A cart's gearbox is kept from turning by a torque arm, whose rubber bush sits on a crosswise M20 bolt; this part holds the free end of that bolt, the other end being screwed into a plate beyond the bush. Its datums are the flat underside of a 100 mm wide steel plate above and the upright plane of the bush's end face: the bolt's axis lies 47 mm below the plate, and two M10 threaded holes in the plate are 54 mm apart, 30 mm from the end face on the side away from the bush. The bolt pushes lengthwise along the cart with up to 2.3 kN, reversing with the drive, under a 37 mm washer, and 120 parts are required a year.

Two faces at right angles are wanted, one under the plate and one against the bush. Angle bar already has them, so an 80 mm length of 75 × 50 × 8 in S235 is sawn off and drilled.

The 50 mm leg lies under the plate with two 11 mm holes for the M10 screws. The lug should slide up to the bush's end before it is tightened, so that the M20 bolt doesn't have to pull a gap shut. As drawn it can't be relied on to do so: the holes give 0.5 mm of play each way, while the plate beyond the bush, which is welded on and sets the bush's place, can stray by 1 to 2 mm. Before the lug is made, the two holes must become slots 11 mm wide and 15 mm long, parallel to the M20 bolt, with washers under the screws' heads; that gives 2.5 mm each way.

The 75 mm leg hangs down and has a 22 mm hole, 47 mm below the plate. The remaining 28 mm below the hole's centre supports the whole washer.

The push acts along the leg's 80 mm width, its stiff direction. At the plate the stress is 2,300 × 47/(8 × 80²/6) = 13 MPa, which leaves ample margin for constant reversing.

The part in FreeCAD (millimetres):

```python
"""Arm lug, drawn upside down: z runs down from the plate's underside, and y from the bush's end face away from the bush."""

import FreeCAD as App
import Part
from FreeCAD import Vector

CLEAR = {3: 3.4, 4: 4.5, 5: 5.5, 6: 6.6, 8: 9, 10: 11, 12: 13.5, 16: 17.5, 20: 22}  # ISO 273 medium


def pair(x, y=0):
    return [(-x, y), (x, y)]


HEIGHT = 550
DECK_T = 8
BEAM_H = 100
FRAME_TOP = HEIGHT - DECK_T
FRAME_LOW = FRAME_TOP - BEAM_H
WHEEL_D = 250
AXLE_Z = WHEEL_D / 2
PLATE_T = 20
CRADLE_Z = FRAME_LOW - 2 * PLATE_T
ARM_L = 230
ARM_BUSH = (20, 50, 70)
ARM_LUG, ARM_LUG_L, ARM_LUG_SCREWS = (50, 75, 8), 80, pair(27, 30)  # angle bar; the lug and the plate beyond the bush hold the bolt at both ends
ARM_LUG_DROP = CRADLE_Z - AXLE_Z - ARM_L


def block(xs, ys, zs):
    """A box between the given limits."""
    size = [b - a for a, b in (xs, ys, zs)]
    return Part.makeBox(*size, Vector(xs[0], ys[0], zs[0]))


def boss(d, z0, z1, at=((0, 0),)):
    """Upright cylinders from z0 to z1."""
    return [Part.makeCylinder(d / 2, z1 - z0, Vector(x, y, z0)) for x, y in at]


def rod(d, a, b):
    """A cylinder from point a to point b."""
    a, b = Vector(*a), Vector(*b)
    return Part.makeCylinder(d / 2, (b - a).Length, a, b - a)


def across(size):
    return -size / 2, size / 2


foot, drop, t = ARM_LUG
lug = block(across(ARM_LUG_L), (0, foot), (0, t))
lug = lug.fuse(block(across(ARM_LUG_L), (0, t), (0, drop))).removeSplitter()
for hole in boss(CLEAR[10], 0, t, ARM_LUG_SCREWS):
    lug = lug.cut(hole)
lug = lug.cut(rod(CLEAR[ARM_BUSH[0]], (0, 0, ARM_LUG_DROP), (0, t, ARM_LUG_DROP)))

result = lug
Part.show(result)
```
